We need something to keep an open clock spring out of the gears of a small walking toy. It must also give the speed brake a surface to rub on.

Datum: spring arbor axis, x rearward, y up; heights from the inner face of the 0.6 mm steel side plate it stands on.
- Plate holes: 1.6 mm at (-7.88, -9.25) and (4.99, -9.13).
- Spring: the underside of its outer coil has a 12.4 mm radius about (-1.57, 4.30), at heights 0.3 to 5.3.
- Brake: two loose shoes spin about (13.52, -3.31) at up to 3,900 rpm. Their outer radius is 3.55 mm, at heights 0.15 to 3.55. They may move out 0.15 mm, and press with about 0.1 N each, dry.
- A 4.6 mm pinion turns at (12.52, -8.96), from height 4.1 up. The large gears above this piece start at 6.2.
- The plate's rear edge is bent up into a wall beside the brake. The wall's inner face is at x = 18.1, and the bend, 0.4 mm in inside radius, starts at x = 17.7.

30,000 a year.

Cradle and brake drum stand side by side on the same plate, so one moulding does both jobs. PA6 suits a lightly loaded, dry rubbing face, and its pegs can be heat-staked.

The cradle is a 1 mm wall at 12.55 mm radius, 0.15 mm clear of the coil. It runs for about 108° under the spring and ends in the drum. The drum's bore is 7.4 mm, which gives the shoes their 0.15 mm of travel, and its wall is 0.6 mm. That takes the drum to x = 17.82, 0.28 mm short of the rear wall. A square lower edge would cut 0.02 mm into the plate's bend there, so the drum's lower outer edge has a 0.2 mm chamfer. Its foot then ends at x = 17.62, on the flat of the plate.

Everything stops at 5.6 mm height, 0.6 mm below the large gears. The small pinion would still cut into the drum, so a round notch of 5.4 mm lowers the wall there to 3.6 mm, just above the shoes.

Two 1.5 mm pegs on 3.2 mm feet pass the plate and are staked to 2.4 mm heads. They are moulded straight, 1.88 mm long: the heads would neither pass the holes nor leave the mould. Nothing on the moulded piece is undercut, so the mould opens in a straight line. Its halves meet 0.2 mm higher round the drum, at the top of the chamfer. Walls square to the plate would drag on the steel, so each wall face except the drum's bore has 0.5° of draft, thinning the walls toward the top. This takes 0.05 mm off each face there and closes no gap. It leaves the cradle 0.9 mm thick at the top, and the drum 0.55 mm. The bore stays straight, as the same draft would let the shoes move out 0.18 mm at their top. Polish its core lengthwise instead: PA6 slides off one this short.

CAD program (CadQuery, mm):

```python
"""Spring guard. Keeps the open mainspring off the gears, and ends in the brake's drum; it stands on the side plate, z = 0. Drawn with its pegs staked; staked = False draws them straight, as moulded."""

from math import atan2, cos, degrees, radians, sin
import cadquery as cq


def polar(length, angle, start=(0, 0)):
    return (start[0] + length * cos(radians(angle)), start[1] + length * sin(radians(angle)))


MODULE = 0.4
PINION_SHIFT = 0.35
MAIN_TEETH = 50
IDLER_TEETH = 31
FIRST_TEETH, FAST_TEETH, PINION_TEETH, LAST_TEETH, SPARK_TEETH = 15, 25, 9, 20, 8  # the brake's shaft turns 64 times to the spring arbor's once
TO_IDLER = -105
TO_FIRST = 3
TO_SECOND = -6
TO_THIRD = 86
TO_SPARK = 80


def centres(wheel, pinion):
    return MODULE * ((wheel + pinion) / 2 + PINION_SHIFT)


IDLER = polar(MODULE * (MAIN_TEETH + IDLER_TEETH) / 2, TO_IDLER)
FIRST = polar(centres(IDLER_TEETH, FIRST_TEETH), TO_FIRST, IDLER)
SECOND = polar(centres(FAST_TEETH, PINION_TEETH), TO_SECOND, FIRST)
THIRD = polar(centres(FAST_TEETH, PINION_TEETH), TO_THIRD, SECOND)
SPARK = polar(centres(LAST_TEETH, SPARK_TEETH), TO_SPARK, THIRD)
DRUM_BORE, DRUM_D, DRUM_TOP, DRUM_NOTCH_D = 7.4, 8.6, -3.9, 5.4
INSIDE = 7.5  # from the middle of the frame to each plate
SHEET = 0.6
GUARD_TOP, GUARD_WALL, GUARD_START, GUARD_GAP = -1.9, 1.0, -135, 0.15
GUARD_PEGS, GUARD_PEG_D, GUARD_PEG_OUT, GUARD_FOOT_D, GUARD_FOOT = (-115, -64), 1.5, 2.4, 3.2, 1.0
STAKE_D, STAKE = 2.4, 0.5  # the pegs' heads
GUARD_DRAFT, DRUM_CHAMFER = 0.5, 0.2  # degrees, thinning the walls toward the top; the chamfer clears the plate's bend
STRIP = 0.2
HUB_D = 9.0
COIL_RADII = (7.8, 9.3, 10.5, 11.1, 11.7, 12.3)  # of the coils' lower halves, from the inside out
COIL_STEP = 0.52  # pitch of the coils under the arbor
COIL_LEAN = 20


def bend_outline(centre, radius, thickness, start, end, level):
    """The section of a bend about the centre, from the start angle round to the end angle."""
    middle, outside = (start + end) / 2, radius + thickness
    return (
        cq.Workplane("XY", origin=(0, 0, level))
        .moveTo(*polar(radius, start, centre))
        .threePointArc(polar(radius, middle, centre), polar(radius, end, centre))
        .lineTo(*polar(outside, end, centre))
        .threePointArc(polar(outside, middle, centre), polar(outside, start, centre))
        .close()
        .val()
    )


WRAP_R = (HUB_D + STRIP) / 2
COILS = [(polar(r - WRAP_R - k * COIL_STEP, 90 + COIL_LEAN), r) for k, r in enumerate((WRAP_R, *COIL_RADII))]
CRADLE_AT, CRADLE_R = COILS[-1][0], COIL_RADII[-1] + STRIP / 2 + GUARD_GAP
GUARD_PEGS_AT = [polar(CRADLE_R + GUARD_PEG_OUT, angle, CRADLE_AT) for angle in GUARD_PEGS]
staked = True

end = degrees(atan2(SPARK[1] - CRADLE_AT[1], SPARK[0] - CRADLE_AT[0]))
height = INSIDE + GUARD_TOP

sections = []
for level, lean in ((0, 0), (height, height * radians(GUARD_DRAFT))):  # the cradle's foot and top
    turn = degrees(lean / CRADLE_R)  # its free end leans too
    sections.append(bend_outline(CRADLE_AT, CRADLE_R + lean, GUARD_WALL - 2 * lean, GUARD_START + turn, end, level))
cradle = cq.Workplane(obj=cq.Solid.makeLoft(sections))

# half section of the drum, still solid
r, top = DRUM_D / 2, DRUM_D / 2 - (height - DRUM_CHAMFER) * radians(GUARD_DRAFT)
drum = (
    cq.Workplane("XZ", origin=(*SPARK, 0))
    .polyline([(0, 0), (r - DRUM_CHAMFER, 0), (r, DRUM_CHAMFER), (top, height), (0, height)])
    .close()
    .revolve(360, (0, 0), (0, 1))
)

# the bore stays straight, for the shoes' travel
bore = cq.Workplane("XY", origin=(*SPARK, 0)).circle(DRUM_BORE / 2).extrude(2 * INSIDE)

# room for the third gear's pinion
notch = (
    cq.Workplane("XY", origin=(*THIRD, INSIDE + DRUM_TOP))
    .circle(DRUM_NOTCH_D / 2)
    .extrude(INSIDE, taper=-GUARD_DRAFT)
)

feet = cq.Workplane("XY").pushPoints(GUARD_PEGS_AT).circle(GUARD_FOOT_D / 2).extrude(GUARD_FOOT, taper=GUARD_DRAFT)
pegs = (
    cq.Workplane("XY")
    .pushPoints(GUARD_PEGS_AT)
    .circle(GUARD_PEG_D / 2)
    .extrude(-SHEET - (0 if staked else STAKE * (STAKE_D / GUARD_PEG_D) ** 2))
)

guard = cradle.union(drum).cut(bore).cut(notch).union(feet).union(pegs)
if staked:
    heads = (
        cq.Workplane("XY", origin=(0, 0, -SHEET))
        .pushPoints(GUARD_PEGS_AT)
        .circle(STAKE_D / 2)
        .extrude(-STAKE)
    )
    guard = guard.union(heads)

result = guard
```
